A breaker's closing mechanism needs its main frame: front wall and right cheek. A separate left cheek closes it, 80 over both. x is back from the wall's face, y left from the middle, z up from the shelf.

- Cheek, as x/z: 8 mm pins at 13/60, 17/81, 94/11, 128/16; 10 mm bush at 59/77; 6 mm pins at 15/11, 40/10, 32/49; M6 at 45/102, 67/102. A 16 mm square buffer bar ends on it at 76.5/87.
- Shelf: M6 at x 18 and 124, y -54; 5 mm dowel at x 32.
- Wall: 16 mm bush at z 38; M5 at y ±18, z 28 and 54. A button stem, 8 wide, crosses at y -14, z 70.5, a flag lever at y 22, z 90.

A 16 mm crossbar, through both sides, sweeps back from 112/87. Faults put 10 kN on the pin at 13/60. Indoors, 400 a year.

All the mechanism's pivots depend on this frame, so I make wall, cheek and foot from one blank, laser cut and bent. The left cheek is then welded on. Welding moves holes, so the pivots are drilled and reamed in line afterwards.

The sheet is 3 mm S355, zinc plated. Half of the 10 kN reaches each cheek, and an 8 mm pin presses on its hole with 5,000 / (8 x 3) = 208 N/mm², against a yield of 355.

The cheek is 109 high as far back as x 86, which takes in the buffer bar and the upper bolts. Behind that it drops to 28, so the crossbar can sweep freely with 18 to spare in front of it. The low part still carries the two rear pivots.

A foot, 22 wide, turns outward for the shelf's bolts and dowel. The wall stops 2 above the shelf, so only the feet bear on it. Near its top the wall is cut away for the flag lever and notched for the button's stem.

The model, in FreeCAD:

```python
"""Mechanism frame. The front wall and the right cheek. Its origin is on the shelf, under the middle of the wall."""

import math
import FreeCAD as App
import Part
from FreeCAD import Vector


def rel(point, origin):
    return (point[0] - origin[0], point[1] - origin[1])


def polar(radius, degrees, origin=(0, 0)):
    return (origin[0] + radius * math.cos(math.radians(degrees)), origin[1] + radius * math.sin(math.radians(degrees)))


def bearing(origin, point):
    return math.degrees(math.atan2(point[1] - origin[1], point[0] - origin[0]))


SHEET = 3
SHELF_Z = 184
SHELF_FRONT = -268
MECH_W, MECH_TOP, MECH_REAR, MECH_FEET = 80, 293, -128, [(x, y) for x in (-250, -144) for y in (-54, 54)]
CHEEK_STEP, CHEEK_WINDOW, CHEEK_SIGHT = (86, 28), ((12, 34), (32, 34), (22, 52)), (-234, 248)
MECH_DOWELS = [(-236, y) for y in (-54, 54)]  # they locate the mechanism on the shelf, and take the poles' thrust
LEVER_PIVOT = (-140, 200)
LATCH_PIVOT, TRIPPING_PIVOT, FLAG_PIVOT, PAWL_PIVOT = (-255, 244), (-209, 261), (-251, 265), (-174, 195)
TRIPPING_BUSH = (8, 10, 5.5, 15)
SHAFT_Z = 222
CRANK_X = -228
BUSH_D = 16
CRANK_STOP, RESET_ANCHOR, LATCH_STOP = (CRANK_X, 194), (-253, 195), (-236, 233)
BOX_SCREWS = [(y, z) for y in (-18, 18) for z in (212, 238)]
STEM_Z = 254.5
STEM_Y = -14
SADDLE_BOLTS = ((-223, 286), (-201, 286))
WAYS = {"x": Vector(1, 0, 0), "y": Vector(0, 1, 0), "z": Vector(0, 0, 1)}


def place(u, v, axis, height):
    """The point (u, v) of the plane across an axis: (y, z), (x, z) or (x, y)."""
    return {"x": Vector(height, u, v), "y": Vector(u, height, v), "z": Vector(u, v, height)}[axis]


def outline(points, axis, height):
    """A polygon; a third number rounds that corner."""
    corners = [place(p[0], p[1], axis, height) for p in points]
    bends = []
    for i, corner in enumerate(corners):
        if len(points[i]) == 3:
            radius = points[i][2]
            back = (corners[i - 1] - corner).normalize()
            ahead = (corners[(i + 1) % len(corners)] - corner).normalize()
            half = back.getAngle(ahead) / 2
            start = corner + back * (radius / math.tan(half))
            middle = corner + (back + ahead).normalize() * (radius / math.sin(half) - radius)
            end = corner + ahead * (radius / math.tan(half))
            bends.append((start, middle, end))
        else:
            bends.append((corner,))
    edges = []
    for bend, following in zip(bends, bends[1:] + bends[:1]):
        if len(bend) == 3:
            edges.append(Part.Arc(*bend).toShape())
        edges.append(Part.LineSegment(bend[-1], following[0]).toShape())
    return Part.Face(Part.Wire(edges))


def folded(thickness, *line):
    """The section of bent sheet about its middle line; the inner radius is one thickness."""
    ways = [bearing(a, b) for a, b in zip(line, line[1:])]
    faces = {1: [], -1: []}
    for point, before, after in zip(line, ways[:1] + ways, ways + ways[-1:]):
        turn = (after - before + 180) % 360 - 180
        for hand, face in faces.items():
            corner = polar(thickness / 2 / math.cos(math.radians(turn / 2)), before + turn / 2 + 90 * hand, point)
            face.append((*corner, thickness + thickness * (turn * hand < 0)) if turn else corner)
    return faces[1] + faces[-1][::-1]


def pad(points, axis, start, end):
    """Extrudes an outline along an axis; it lies in (y, z), (x, z) or (x, y)."""
    return outline(points, axis, start).extrude(WAYS[axis] * (end - start))


def holes(diameter, centres, axis, start=-600, end=600):
    return [Part.makeCylinder(diameter / 2, end - start, place(u, v, axis, start), WAYS[axis]) for u, v in centres]


def cheek_foot(hand):
    side = hand * (MECH_W - SHEET) / 2
    section = folded(SHEET, (side, 20), (side, SHEET / 2), (hand * 62, SHEET / 2))
    return pad(section, "x", 2 * SHEET + 2, MECH_REAR - SHELF_FRONT)


def cheek_openings():
    origin = (SHELF_FRONT, SHELF_Z)
    rear, top = rel((MECH_REAR, MECH_TOP), origin)
    step = [(CHEEK_STEP[0], top), (*CHEEK_STEP, 6), (rear, CHEEK_STEP[1]), (rear, top)]
    cuts = [pad(step, "y", -MECH_W, MECH_W)]
    cuts.append(pad([(*corner, 1.5) for corner in CHEEK_WINDOW], "y", -MECH_W, MECH_W))
    cuts += holes(8, [rel(p, origin) for p in (LATCH_PIVOT, FLAG_PIVOT, PAWL_PIVOT, LEVER_PIVOT)], "y")
    cuts += holes(TRIPPING_BUSH[1], [rel(TRIPPING_PIVOT, origin)], "y")
    cuts += holes(6, [rel(p, origin) for p in (CRANK_STOP, RESET_ANCHOR, LATCH_STOP)], "y")
    cuts += holes(6.6, [rel(p, origin) for p in SADDLE_BOLTS], "y")
    cuts += holes(6.6, [(x - SHELF_FRONT, y) for x, y in MECH_FEET], "z")
    cuts += holes(5, [(x - SHELF_FRONT, y) for x, y in MECH_DOWELS], "z")
    cuts += holes(3, [rel(CHEEK_SIGHT, origin)], "y")
    return cuts


side, (rear, top) = (MECH_W - SHEET) / 2, rel((MECH_REAR, MECH_TOP), (SHELF_FRONT, SHELF_Z))
section = folded(SHEET, (rear, -side), (SHEET / 2, -side), (SHEET / 2, MECH_W / 2 - SHEET))
part = pad(section, "z", 2 * SHEET + 1, top)
part = part.fuse(Part.makeBox(SHEET, 60, 8, Vector(0, -30, 2)))
part = part.fuse(cheek_foot(-1)).removeSplitter()

cuts = cheek_openings()
cuts += holes(BUSH_D, [(0, SHAFT_Z - SHELF_Z)], "x")
cuts += holes(5, [rel(p, (0, SHELF_Z)) for p in BOX_SCREWS], "x")
notch_z = STEM_Z + 3 - SHELF_Z
cuts.append(Part.makeBox(SHEET, 50, top - notch_z, Vector(0, -25, notch_z)))
cuts.append(Part.makeBox(SHEET, 8.4, 6, Vector(0, STEM_Y - 8.4 / 2, STEM_Z + 1.4 - SHELF_Z - 6 / 2)))
for tool in cuts:
    part = part.cut(tool)

result = part.removeSplitter()
Part.show(result)
```
